Cooling water at 4 bar enters and leaves a vacuum feedthrough by two 4.76 tubes, each joined to a fitting body with a 3/8-20 male thread. The piece wanted here drives a pair of ferrules along the tube into the body's cone. The rear ferrule is 7.4 across, and the pair is 6.6 long. The neighbouring tube carries the same joint 17.5 away, and an open spanner must turn either one. It stays outside the vacuum, is baked dry at 165 °C, and is remade several times in its life. Yearly need: 800.

The room beside the twin joint sets the hexagon. Bar of 316 at 12.7 across flats is 14.7 across corners, which leaves 2.8 between the two nuts, and a spanner can come in from the outer side.

The back bore is 4.95, or 0.1 a side on the tube, so the lip bears on nearly the whole rear face of the 7.4 ferrule. The lip is 1.65 thick. The 8.25 bore in front clears the ferrule by 0.4 a side and is 10.25 deep, so the 6.6 ferrule pair lies wholly inside.

The thread takes the outer 8.3; the 1.95 of plain bore below it lets the tap run out. A chamfered mouth starts the fitting. Silver on the thread stops stainless from seizing on stainless when the joint is remade. All of it is turned from sawn bar.

CAD program (CadQuery, mm):

```python
"""Water nut."""

import math

import cadquery as cq

WNUT_AF, WNUT_L, WNUT_COLLAR_D, WNUT_COLLAR_L, WNUT_ROUND, WNUT_BORE = 12.7, 11.9, 12, 3.6, 1, 4.95
WNUT_THREAD_D = 9.53
WNUT_CORE = 8.25
WNUT_THREAD = 8.3
WNUT_LIP = 1.65
EDGE = 0.3


def section(*corners):
    """Half section through (radius, z) corners, to be revolved about z."""
    return cq.Workplane("XZ").polyline(corners).close()


def nut_outline(af, length, collar_d, collar_l):
    """(radius, z) corners of a nut's round collar and of the chamfers on its hexagon."""
    r = collar_d / 2
    return [(r, 0), (r, collar_l), (af / 2 + 1.1, collar_l + 0.7), (af / 2 + 1.1, length - 0.7), (af / 2 - 0.1, length)]


af = WNUT_AF
length = WNUT_L
collar_d = WNUT_COLLAR_D
collar_l = WNUT_COLLAR_L
collar_round = WNUT_ROUND
bore = WNUT_BORE
core = WNUT_CORE
lip = WNUT_LIP
thread_d = WNUT_THREAD_D
thread_l = WNUT_THREAD

turned = section((0, 0), *nut_outline(af, length, collar_d, collar_l), (0, length)).revolve(360, (0, 0, 0), (0, 1, 0))

result = (
    cq.Workplane("XY")
    .polygon(6, af / math.cos(math.pi / 6))
    .extrude(length)
    .intersect(turned)
    .edges("<Z")
    .fillet(collar_round)
    .faces(">Z")
    .workplane(origin=(0, 0, length))
    .cboreHole(bore, core, length - lip)
    .faces(">Z")
    .workplane(origin=(0, 0, length))
    .cskHole(thread_d, thread_d + 2 * EDGE, 90, depth=thread_l)
)
```
